- Job: lead three wires out of a small servo's case, keep dust out and keep tugs away from the solder joints.
- Datum: outside face of the end wall, on the lead's axis.
- Wall: 1.6 mm thick, with an opening 5.8 wide and 2.8 high. The opening is split, and its halves close from above and below; their draft widens it to 6.05 at the split. From 1.1 below the axis, the outside face slopes inward, 1 in 4.
- Lead: three 1.3 mm wires side by side, 3.9 wide in all.
- Inside, a circuit board begins 2.95 from the datum.
- The lead is bent and pulled by hand whenever the servo is fitted.
- Air from -10 to 55 °C. No water resistance is asked.
- 200,000 a year.

Because the opening closes in two halves, the grommet can be larger than the hole and be squeezed as the case shuts. Its neck is 6.2 x 3.2 in the 5.8 x 2.8 opening, 0.4 over each way, though only 0.15 in width at the split. That squeeze seals the wall and closes the passage, 4.0 x 1.35, onto the lead. A soft TPE allows it, and injection moulding forms the piece in one shot, with a slide for the passage.

A flange 8 x 5 outside and a collar 7 x 4 inside trap the wall, so the grommet stays in place when the lead is pulled either way. The lead itself is held only by the neck's grip. The flange's lower edge stands 0.35 off the sloping face, but the neck makes the seal. The collar ends 2.6 in from the datum, 0.35 short of the board. Outside, a snout 3.5 long tapers from 6.0 x 3.1 to 5.2 x 2.5, so that it bends more easily toward its tip and spreads the lead's bend. The holding force is to be tested.

The model, in CadQuery:

```python
"""Grommet. x = 0 is the outside of the end wall."""

import cadquery as cq

wall = 1.6
wire_d = 1.3
flange_w, flange_h, flange_t, flange_r = 8.0, 5.0, 1.5, 0.5
snout_l, snout_root, snout_tip, snout_blend = 3.5, (6.0, 3.1), (5.2, 2.5), 0.35
neck_w, neck_h, collar_w, collar_h, collar_t = 5.8, 2.8, 7.0, 4.0, 0.9
neck_squeeze = 0.4  # the notches close the neck by up to this much, and it grips the lead


def rounded_rect(w, h, r):
    return cq.Sketch().rect(w, h).vertices().fillet(r)


def lead_passage():
    return (
        cq.Workplane("YZ")
        .slot2D(3 * wire_d + 0.1, wire_d + 0.05)
        .extrude(flange_t + snout_l, both=True)
    )


flange = (
    cq.Workplane("YZ")
    .placeSketch(rounded_rect(flange_w, flange_h, 1.0))
    .extrude(-flange_t)
    .faces("<X")
    .edges()
    .fillet(flange_r)
)

snout = (
    cq.Workplane("YZ", origin=(-flange_t, 0, 0))
    .placeSketch(
        rounded_rect(*snout_root, 0.8),
        rounded_rect(*snout_tip, 0.6).moved(cq.Location((0, 0, -snout_l))),
    )
    .loft()
)

# the edges where the snout meets the flange
snout_foot = cq.selectors.BoxSelector(
    (-flange_t - 0.1, -snout_root[0] / 2 - 0.1, -snout_root[1] / 2 - 0.1),
    (-flange_t + 0.1, snout_root[0] / 2 + 0.1, snout_root[1] / 2 + 0.1),
)

neck = (
    cq.Workplane("YZ")
    .placeSketch(rounded_rect(neck_w + neck_squeeze, neck_h + neck_squeeze, 0.3))
    .extrude(wall + 0.1)
)

collar = (
    cq.Workplane("YZ", origin=(wall + 0.1, 0, 0))
    .placeSketch(rounded_rect(collar_w, collar_h, 0.8))
    .extrude(collar_t)
)

grommet = (
    flange.union(snout)
    .edges(snout_foot)
    .fillet(snout_blend)
    .union(neck)
    .union(collar)
    .cut(lead_passage())
)

result = grommet
```
